- Turns by gloved hand to clamp a waste cap's core on a bottle, while the core stands still.
- Heights are from the bottle's rim, on the cap's axis.
- Neck: B83 buttress thread, 12.7 mm pitch, 88.29 to 89.18 mm outside, 79 mm at the root; its thread starts 3 to 18 mm below the rim.
- Core: flange 79.5 mm across up to 18.6; waist 61.2 mm from 18.6 to 22; head 63 mm above, with a 1.5 mm edge radius. The collar comes on over the head and must then stay on.
- Clamping force 285 N, at 6 N m or less.
- At most 115 mm across. Off the bottle, the cap stands on this part.
- Solvent drips and vapour, 5 to 40 °C.
- Yearly need: 3,000.

PP stands up to the drips and stretches enough to snap on: the 61.8 mm opening passes the 63 mm head at 1.9% strain, then turns round the waist with 0.3 mm a side. The 3 mm shoulder presses on the flange.

I injection mould it, with the thread on a loose core that is unscrewed by hand, which suits 3,000 a year. The skirt reaches 40 mm below the rim, so a thread that starts 18 mm down still gets a turn. Its bore is 89.8 mm at the tightest, 0.6 mm over the largest neck, and the crests at 81.5 mm overlap the smallest by 3.4 mm a side. The load flank is 10°, the back 30°.

The skirt and upper band have walls of 2.7 to 4.2 mm, and a groove 4 mm deep splits the foot of the thicker 102 mm base into two walls of 2.0 to 2.4 mm. Eighteen drafted ribs give grip. Six pairs of short lugs stand on the top.

The part in CadQuery (millimetres):

```python
"""Collar. Z = 0 is its foot, 40 below the bottle's rim."""

from math import radians, tan
import cadquery as cq

B83_D, B83_PITCH = 89.8, 12.7  # B83, for necks of 88.29 to 89.18 outside and 79 at the root
COLLAR_H, WALL = 62, 3
BASE_D, BASE_TOP_D, BASE_H = 102, 101.4, 7
SKIRT_D, SKIRT_TOP_D, SKIRT_H = 96.2, 95.2, 40
BAND_D, BAND_TOP_D = 89.6, 88.4
OPENING_D, OPENING_LEAD = 61.8, 0.8  # snaps over the core's head
MOUTH_D, BORE_D, BORE_TOP_D, INSIDE_R = 90.5, 81.2, 80.8, 1.5
HOLLOW_D, HOLLOW_W, HOLLOW_TOP_W, HOLLOW_H = 96.4, 1.6, 1.2, 4  # a groove cores out the base
B83_MINOR, B83_CREST_W, LOAD_FLANK, BACK_FLANK = 81.5, 1.2, 10, 30  # buttress tooth, its load flank on top
B83_FROM, B83_TURNS, RAMP_ANGLE = 1.5, 3.25, 30  # the tooth begins at the mouth and runs out into the step
SHOULDER_R, SKIRT_R, STUD_R, CORNER_R, BLEND_R = 3, 2.2, 1.8, 1, 0.5
RIBS, RIB_D, RIB_CIRCLE_D = 18, 4.6, 95.4
RIB_FOOT, RIB_TOP, RIB_DRAFT, RIB_LEAN = 6, 32.5, 0.7, 0.3
LUG_PAIRS, LUG_SPREAD, LUG_D, LUG_CIRCLE_D = 6, 14, 4.4, 80.4
LUG_FOOT, LUG_TOP, LUG_DRAFT = 61.5, 66.7, 2


def half_section(*points):
    """The outline of a round feature, from (diameter, height) pairs."""
    outline = [cq.Vector(d / 2, 0, z) for d, z in points]
    return cq.Face.makeFromWires(cq.Wire.makePolygon(outline, close=True))


def round_corners(face, radius, *points):
    """Rounds the corners of a half section at these (diameter, height) pairs."""
    corners = []
    for d, z in points:
        place = cq.Vector(d / 2, 0, z)
        corners.append(min(face.Vertices(), key=lambda v: (v.Center() - place).Length))
    return face.fillet2D(radius, corners)


def helical(pitch, turns, *points):
    """A right-handed ridge about Z, from the (diameter, height) pairs of its section."""
    path = cq.Wire.makeHelix(pitch, turns * pitch, points[0][0] / 2, center=cq.Vector(0, 0, points[0][1]))
    return (
        cq.Workplane("XZ")
        .polyline([(d / 2, z) for d, z in points])
        .close()
        .sweep(path, isFrenet=True)
    )


def stud(d, length, draft):
    """A drafted pin with a round end."""
    return cq.Workplane("XY").circle(d / 2).extrude(length, taper=draft).edges(">Z").fillet(STUD_R)


def buttress_thread():
    """The B83 tooth, rooted in the skirt's wall, with a ramp at its start."""
    root_d = MOUTH_D + 0.5
    depth, low = (root_d - B83_MINOR) / 2, B83_FROM - B83_CREST_W
    tooth = helical(
        B83_PITCH, B83_TURNS, (B83_MINOR, B83_FROM), (B83_MINOR, low),
        (root_d, low - depth * tan(radians(BACK_FLANK))), (root_d, B83_FROM + depth * tan(radians(LOAD_FLANK))))
    room = cq.Workplane("XY").box(2 * BASE_D, 2 * BASE_D, SKIRT_H - BLEND_R, centered=(True, True, False))
    ramp = (
        cq.Workplane("XY")
        .transformed(rotate=(0, 0, RAMP_ANGLE), offset=(root_d / 2 - 0.1, 0, 0))
        .center(-depth, 0)
        .rect(2 * depth, 10 * depth)
        .extrude(B83_PITCH / 2)
    )
    return tooth.intersect(room).cut(ramp)


def at_lug_foot(edge):
    """Whether an edge is where a lug meets the top of the collar."""
    box = edge.BoundingBox()
    return (
        box.zmin > LUG_FOOT
        and box.zmax < COLLAR_H + BLEND_R
        and (edge.geomType() != "CIRCLE" or edge.radius() < LUG_D)
    )


step, ceiling = SKIRT_H - WALL, COLLAR_H - WALL
wall = half_section(
    (MOUTH_D, 0), (HOLLOW_D - HOLLOW_W, 0), (HOLLOW_D - HOLLOW_TOP_W, HOLLOW_H), (HOLLOW_D + HOLLOW_TOP_W, HOLLOW_H),
    (HOLLOW_D + HOLLOW_W, 0), (BASE_D, 0), (BASE_TOP_D, BASE_H), (SKIRT_D, BASE_H), (SKIRT_TOP_D, SKIRT_H),
    (BAND_D, SKIRT_H), (BAND_TOP_D, COLLAR_H), (OPENING_D, COLLAR_H), (OPENING_D, ceiling + OPENING_LEAD),
    (OPENING_D + OPENING_LEAD, ceiling), (BORE_TOP_D, ceiling), (BORE_D, step), (B83_D, step))
wall = round_corners(wall, SHOULDER_R, (BAND_TOP_D, COLLAR_H))
wall = round_corners(wall, SKIRT_R, (SKIRT_TOP_D, SKIRT_H), (BORE_D, step))
wall = round_corners(wall, INSIDE_R, (B83_D, step))
wall = round_corners(wall, CORNER_R, (BORE_TOP_D, ceiling), (BASE_TOP_D, BASE_H), (SKIRT_D, BASE_H))
wall = round_corners(
    wall, BLEND_R, (BAND_D, SKIRT_H), (HOLLOW_D - HOLLOW_TOP_W, HOLLOW_H), (HOLLOW_D + HOLLOW_TOP_W, HOLLOW_H))
collar = cq.Workplane("XZ").add(wall).revolve(360, (0, 0, 0), (0, 1, 0))

rib = (
    stud(RIB_D, RIB_TOP - RIB_FOOT, RIB_DRAFT)
    .rotate((0, 0, 0), (0, 1, 0), -RIB_LEAN)
    .translate((0, 0, RIB_FOOT))
    .val()
)
collar = collar.union(
    cq.Workplane("XY").polarArray(RIB_CIRCLE_D / 2, -90, 360, RIBS).eachpoint(lambda loc: rib.moved(loc)))

lug = stud(LUG_D, LUG_TOP - LUG_FOOT, LUG_DRAFT).translate((0, 0, LUG_FOOT)).val()
for side in (-1, 1):
    collar = collar.union(
        cq.Workplane("XY")
        .polarArray(LUG_CIRCLE_D / 2, side * LUG_SPREAD / 2, 360, LUG_PAIRS)
        .eachpoint(lambda loc: lug.moved(loc)))
collar = collar.edges().filter(at_lug_foot).fillet(BLEND_R)

result = collar.union(buttress_thread())
```
